This is the outer insulation of a 690 V, 63 A three-phase link for three breakers. It encloses a ready-made pack of copper bars in a PA6-GF30 V0 carrier, and the fitter pushes on it.

Datum: x = 0 at mid-length; y forward from the terminals' contact plane; z outward from the breakers' faces.

- Nine necks, 5 × 1.5 mm, leave at x = 0, ±13.7, ±31.3, ±45 and ±58.7. They lean 25° and cross z = 0 at y = 2.1.
- Copper spines fill y = 1.8 to 8.7, z = 5.9 to 12.9.
- Carrier: 130 × 8.6, centred at y = 5.25, underside at z = 14.7. It needs support from below during forming.
- Surface path between necks: 11 mm or more.
- Fault: 163 N outward on each 45 mm of spine.
- Room: 135 long, y −0.5 to 12, z up to 20. Round each neck the breaker is open, 9.5 wide, y = 0 to 4.5.
- Flat places for labels, front and rear, at one end.
- UL 94 V-0; 200,000 a year.

A shell with a lid would have a joint at all nine necks, so I injection mould the housing round the pack in one shot. PA6-GF30 V0 meets the flame class and can fuse with the carrier.

The body is 134 × 10.5 mm and reaches z = 17.7. That leaves 1.8 mm of plastic behind the spines and about 1.6 mm in front, counting the carrier's edges. The fault load is 163/(45 × 7) = 0.52 MPa, which bends a 1.6 mm wall to about 5 MPa, or about 10 where the carrier's edges don't fuse to it.

Necks are 8.7 mm apart, too close over a flat top. Each gets a boss 8.2 mm wide and 2.2 mm high, which makes the surface path about 12.5 mm. The boss tops also seat on the breakers. Tongues 1.7 mm higher back the necks.

Four pockets in the underside are left by the cores that carry the pack. The rear is flat, since a slide forms it and shuts on the necks. The front and ends have 0.5° draft and the bosses 2°. Labels fit on the flat front and rear.

CAD program (CadQuery, mm):

```python
"""Housing. Moulded in one shot round carrier and conductors: it fills the crossings and closes on every neck.

Here y = 0 is at mid-depth and y runs to the rear; z = 0 is the underside and z runs toward the breakers.
The brief's y is 5.25 - y and its z is 17.7 - z; x is the same.
"""

from math import atan2, cos, radians, sin, tan
import cadquery as cq

DEVICE_PITCH, POLE_PITCH = 45, 13.7
DEVICE_X = (-DEVICE_PITCH, 0, DEVICE_PITCH)
SPAN_X = (-DEVICE_PITCH / 2, DEVICE_PITCH / 2)
POLE_X = {"L1": -POLE_PITCH, "L2": 0, "L3": POLE_PITCH}
FORK_X = [device + pole for device in DEVICE_X for pole in POLE_X.values()]
LENGTH, DEPTH, HEIGHT = 134, 10.5, 15.5
DRAFT, BOSS_DRAFT = 0.5, 2
CORNER_R, EDGE_R = 1, 0.4
SEAM_Z, SEAM_STEP, LINE, REAR_LINE_PITCH = 4, 0.1, 0.2, 10
BOSS_W, BOSS_FRONT_Z, BOSS_TOP_Z, CREST_Y = 8.2, 16.4, 17.7, 0.5
RIB_Y, RIB_ROOT, RIB_TOP, RIB_H = 3.3, 1.6, 1.1, 1.7
RIB_X, RIB_L = [(i - 1.5) * DEVICE_PITCH for i in range(4)], DEVICE_PITCH - 2 * POLE_PITCH
BEAD = 0.5
TONGUE_Z = 19.4  # ends in a land, not in a feather edge
POCKET_L, POCKET_W, POCKET_R, POCKET_Y, POCKET_DRAFT = 17, 8, 0.6, 0.25, 5
END_POCKET_L, END_POCKET_X = 6, 62.5
NOTCH_L, NOTCH_Y, NOTCH_ANGLE = 7.5, 0.3, 20
POCKET_Z, NOTCH_Z = 3, 3.8  # shallow, so that the spines run straight over them
GATE_X, GATE_D, DIMPLE_D = (-51.5, 5.5, 51.5), 1.4, 3
COPPER, NECK_W, FORK_R = 1.5, 5, 0.6
FORK_Y, OFFSET_Z, OFFSET_ANGLE, BEND_R = 4.5, 20.6, 25, 1.5
SPINE_L, SPINE_H, SPINE_Z, SPINE_PITCH = 2 * DEVICE_PITCH + NECK_W, 7, 4.8, 2.7  # 10.5 mm2
SPINE_Y = {"L1": SPINE_PITCH, "L2": 0, "L3": -SPINE_PITCH}
KNEE_Z, CRANK_ANGLE = {"L2": 16.7, "L3": 16.2}, {"L2": 53, "L3": 82}  # over the spines behind
CARRIER_L, CARRIER_W, WAIST_L, WAIST_W = 130, 8.6, 18, 6
PACK_W, LIP_H, LEAD_IN, STOP_H = 2 * SPINE_PITCH + COPPER, 3, 0.7, 2
BARRIER_T, BARRIER_Z, RIDGE_H, RIDGE_ANGLE = 1.1, 13.8, 0.5, 35
SLOPE = tan(radians(DRAFT))
FRONT_FACE = cq.Plane(origin=(0, SEAM_STEP - DEPTH / 2, SEAM_Z), xDir=(1, 0, 0), normal=(0, -1, SLOPE))


def neck(z, side=0):
    """(y, z) on the slanted neck's middle; side -1 gives its front face."""
    lean = radians(OFFSET_ANGLE)
    return FORK_Y - (OFFSET_Z - z) * tan(lean) + side * COPPER / 2 / cos(lean), z


def branch_path(phase):
    """(y, z) corners of a conductor's middle line, from the spine's foot to the neck's upper end, clear of the housing."""
    y = SPINE_Y[phase]
    knee = [neck(KNEE_Z[phase])] if phase in KNEE_Z else []
    upper = knee + [neck(OFFSET_Z)]
    drop = (upper[0][0] - y) / tan(radians(CRANK_ANGLE.get(phase, OFFSET_ANGLE)))
    return [(y, SPINE_Z), (y, upper[0][1] - drop)] + upper


def across(section, length):
    """A bar along x with the given (y, z) cross-section, centred on x = 0."""
    return cq.Workplane("YZ", origin=(-length / 2, 0, 0)).polyline(section).close().extrude(length)


def copies(body, places):
    """The body repeated at the given x."""
    return cq.Workplane(obj=cq.Compound.makeCompound([body.val().moved(cq.Location((x, 0, 0))) for x in places]))


def outline(thickness):
    """A conductor from the front, as a plate; the spine's lower corners carry no current and are cut off."""
    end, top = SPINE_L / 2, SPINE_Z + SPINE_H
    half = [
        (end - NECK_W, SPINE_Z),
        (end, SPINE_Z + NECK_W),
        (end, OFFSET_Z),
        (end - NECK_W, OFFSET_Z),
        (end - NECK_W, top),
        (NECK_W / 2, top),
        (NECK_W / 2, OFFSET_Z),
    ]
    return (
        cq.Workplane("XZ", origin=(0, thickness / 2, 0))
        .polyline(half + [(-x, z) for x, z in reversed(half)])
        .close()
        .extrude(thickness)
        .edges("|Y")
        .filter(lambda e: abs(e.Center().z - top) < FORK_R)
        .fillet(FORK_R)
    )


def conductor(phase):
    """A spine on edge with three cranked branches; x = 0 at the middle one."""
    path = branch_path(phase)
    leans = [atan2(b[0] - a[0], b[1] - a[1]) for a, b in zip(path, path[1:])]
    leans = [leans[0], *leans, leans[-1]]
    front, rear, bends = [], [], []
    for (y, z), below, above in zip(path, leans, leans[1:]):
        mean, reach = (below + above) / 2, COPPER / 2 / cos((above - below) / 2)
        dy, dz = reach * cos(mean), -reach * sin(mean)
        front.append((y - dy, z - dz))
        rear.append((y + dy, z + dz))
        bends.append(above - below)
    strip = across(front + rear[::-1], LENGTH)
    for i in range(1, len(path) - 1):
        inner, outer = (rear[i], front[i]) if bends[i] > 0 else (front[i], rear[i])
        strip = strip.edges(cq.selectors.NearestToPointSelector((0, *inner))).fillet(BEND_R)
        strip = strip.edges(cq.selectors.NearestToPointSelector((0, *outer))).fillet(BEND_R + COPPER)
    return outline(2 * DEPTH).intersect(strip)


def pockets():
    """Four pockets in the underside. Their cores bear the carrier in the mould and centre it by the notches."""
    plan = (
        cq.Sketch()
        .push([(x, POCKET_Y) for x in SPAN_X])
        .rect(POCKET_L, POCKET_W)
        .reset()
        .push([(-END_POCKET_X, POCKET_Y), (END_POCKET_X, POCKET_Y)])
        .rect(END_POCKET_L, POCKET_W)
        .reset()
        .vertices()
        .fillet(POCKET_R)
        .reset()
    )
    cores = cq.Workplane("XY").placeSketch(plan).extrude(NOTCH_Z, taper=POCKET_DRAFT)
    foot = NOTCH_L / 2 + DEPTH / 2 / tan(radians(NOTCH_ANGLE))
    notch = (
        cq.Workplane("XY", origin=(0, 0, POCKET_Z))
        .polyline([
            (-foot, NOTCH_Y - DEPTH / 2),
            (foot, NOTCH_Y - DEPTH / 2),
            (NOTCH_L / 2, NOTCH_Y),
            (-NOTCH_L / 2, NOTCH_Y),
        ])
        .close()
        .extrude(NOTCH_Z - POCKET_Z, taper=POCKET_DRAFT)
    )
    limits = cq.Workplane("XY").box(LENGTH, DEPTH, 2 * POCKET_Z).union(copies(notch, RIB_X))
    return cores.intersect(limits)


def make_carrier():
    """Three channels that part the spines while the housing is moulded round them."""
    # Floor with bevelled lips for the outer spines; the housing's melt rises past its three waists
    plan = (
        cq.Sketch()
        .rect(CARRIER_L, CARRIER_W)
        .rarray(DEVICE_PITCH, CARRIER_W, 3, 2)
        .rect(WAIST_L, CARRIER_W - WAIST_W, mode="s")
        .reset()
        .vertices()
        .fillet(EDGE_R)
        .reset()
    )
    lip_z = SPINE_Z + LIP_H
    bevel_y = CARRIER_W / 2 - LEAD_IN / tan(radians(RIDGE_ANGLE))
    groove = across(
        [(-PACK_W / 2, SPINE_Z), (PACK_W / 2, SPINE_Z), (PACK_W / 2, lip_z), (-PACK_W / 2, lip_z)], LENGTH
    )
    lead_in = across(
        [(-bevel_y, lip_z - LEAD_IN), (bevel_y, lip_z - LEAD_IN), (CARRIER_W / 2, lip_z), (-CARRIER_W / 2, lip_z)],
        LENGTH,
    )
    carrier = (
        cq.Workplane("XY", origin=(0, 0, POCKET_Z))
        .placeSketch(plan)
        .extrude(lip_z - POCKET_Z, taper=DRAFT)
        .cut(groove.union(lead_in))
    )
    # Two unbroken phase barriers, 2.5 higher than the spines; their sharp ridges lead these in and fuse with the housing
    barriers = (
        cq.Workplane("XY", origin=(0, 0, SPINE_Z))
        .rarray(1, SPINE_PITCH, 1, 2)
        .rect(CARRIER_L - 2 * EDGE_R, BARRIER_T)
        .extrude(BARRIER_Z - SPINE_Z, taper=DRAFT)
        .faces(">Z")
        .wires()
        .toPending()
        .extrude(RIDGE_H, taper=RIDGE_ANGLE)
    )
    carrier = carrier.union(barriers)
    # Ramps centre each spine by its cut corners
    ramp = (
        cq.Workplane("XZ", origin=(0, SPINE_PITCH / 2, 0))
        .polyline([
            (-NECK_W / 2, SPINE_Z),
            (NECK_W / 2, SPINE_Z),
            (NECK_W / 2 - STOP_H, SPINE_Z + STOP_H),
            (STOP_H - NECK_W / 2, SPINE_Z + STOP_H),
        ])
        .close()
        .extrude(SPINE_PITCH)
    )
    ramps = copies(ramp, (-DEVICE_PITCH, DEVICE_PITCH))
    for phase, x in POLE_X.items():
        carrier = carrier.union(ramps.translate((x, SPINE_Y[phase], 0)))
    return carrier


def loaded_carrier():
    """The conductors in their carrier; the melt doesn't enter the play beside the barriers."""
    pack = make_carrier()
    channel = outline(SPINE_PITCH)
    limits = cq.Workplane("XY").box(LENGTH, 2 * SPINE_PITCH, 2 * BARRIER_Z)
    for phase, x in POLE_X.items():
        pack = pack.union(channel.translate((x, SPINE_Y[phase], 0)).intersect(limits))
        pack = pack.union(conductor(phase).translate((x, 0, 0)))
    return pack


def drafted(inset, height):
    """The housing's plan, drawn from the seam with draft on the front and ends; the rear is flat."""
    behind = cq.Workplane("XY").box(2 * LENGTH, 2 * DEPTH, 4 * HEIGHT).translate((0, 1.5 * DEPTH, 0))
    return (
        cq.Workplane("XY", origin=(0, inset + DEPTH / 2, SEAM_Z))
        .rect(LENGTH - 2 * inset, 2 * DEPTH)
        .extrude(height, taper=DRAFT)
        .cut(behind)
        .edges("not #Z")
        .fillet(CORNER_R)
    )


def case():
    """The housing's outside: a bar with nine ramped bosses."""
    ramped = across(
        [
            (-DEPTH / 2, HEIGHT),
            (DEPTH / 2, HEIGHT),
            (DEPTH / 2, BOSS_TOP_Z),
            (CREST_Y, BOSS_TOP_Z),
            (-DEPTH / 2, BOSS_FRONT_Z),
        ],
        LENGTH,
    )
    bar = (
        cq.Workplane("XY", origin=(0, 0, HEIGHT))
        .pushPoints([(x, 0) for x in FORK_X])
        .rect(BOSS_W, 2 * DEPTH)
        .extrude(BOSS_TOP_Z - HEIGHT, taper=BOSS_DRAFT)
        .intersect(ramped)
        .edges("not |X")
        .filter(lambda e: e.BoundingBox().zmin > HEIGHT + EDGE_R)
        .fillet(EDGE_R)
        .union(cq.Workplane("XY").box(LENGTH, DEPTH, HEIGHT, centered=(True, True, False)))
    )
    # Rear ribs between the devices and at the ends
    rib = across(
        [
            (RIB_Y - RIB_H * tan(radians(BOSS_DRAFT)), HEIGHT),
            (RIB_Y + RIB_ROOT, HEIGHT),
            (RIB_Y + RIB_TOP, HEIGHT + RIB_H),
            (RIB_Y, HEIGHT + RIB_H),
        ],
        RIB_L,
    )
    bar = bar.union(copies(rib, RIB_X)).intersect(drafted(SEAM_STEP, HEIGHT))
    # The foot stands a little proud below the mould's parting line
    bar = bar.union(drafted(0, SEAM_Z).mirror("XY", (0, 0, SEAM_Z)))
    bar = bar.faces("<Z").edges().fillet(EDGE_R)
    # Tongues back the necks, and beads lie before those of L1
    tongue = across(
        [neck(BOSS_TOP_Z), (DEPTH / 2, BOSS_TOP_Z), (DEPTH / 2, TONGUE_Z), neck(TONGUE_Z)], NECK_W
    )
    y, z = neck(BOSS_TOP_Z, -1)
    bead = across([(y - 2 * BEAD, z), (y + BEAD, z), (y + BEAD, z + BEAD), (y - BEAD, z + BEAD)], NECK_W)
    bar = bar.union(copies(tongue, FORK_X)).union(copies(bead, [x + POLE_X["L1"] for x in DEVICE_X]))
    # Fine lines between the device widths and beside the necks
    front_lines = (
        cq.Workplane(FRONT_FACE)
        .pushPoints([(x, HEIGHT / 2) for x in SPAN_X])
        .rect(LINE, HEIGHT)
        .extrude(-LINE / 2)
    )
    rear_lines = (
        cq.Workplane("XZ", origin=(0, DEPTH / 2, 0))
        .pushPoints([(x + side * REAR_LINE_PITCH / 2, (HEIGHT + EDGE_R) / 2) for x in SPAN_X for side in (-1, 1)])
        .rect(LINE, HEIGHT - EDGE_R)
        .extrude(LINE / 2)
    )
    neck_lines = (
        cq.Workplane("XY", origin=(0, CREST_Y, BOSS_TOP_Z))
        .pushPoints([(x + side * (NECK_W + LINE) / 2, 0) for x in FORK_X for side in (-1, 1)])
        .rect(LINE, RIB_Y)
        .extrude(-LINE / 2)
    )
    bar = bar.cut(front_lines).cut(rear_lines).cut(neck_lines)
    # Pockets and gate dimples in the underside
    dimple = cq.Workplane("XY").circle(DIMPLE_D / 2).circle(GATE_D / 2).extrude(LINE)
    return bar.cut(pockets()).cut(copies(dimple, GATE_X))


result = case().cut(loaded_carrier())
```
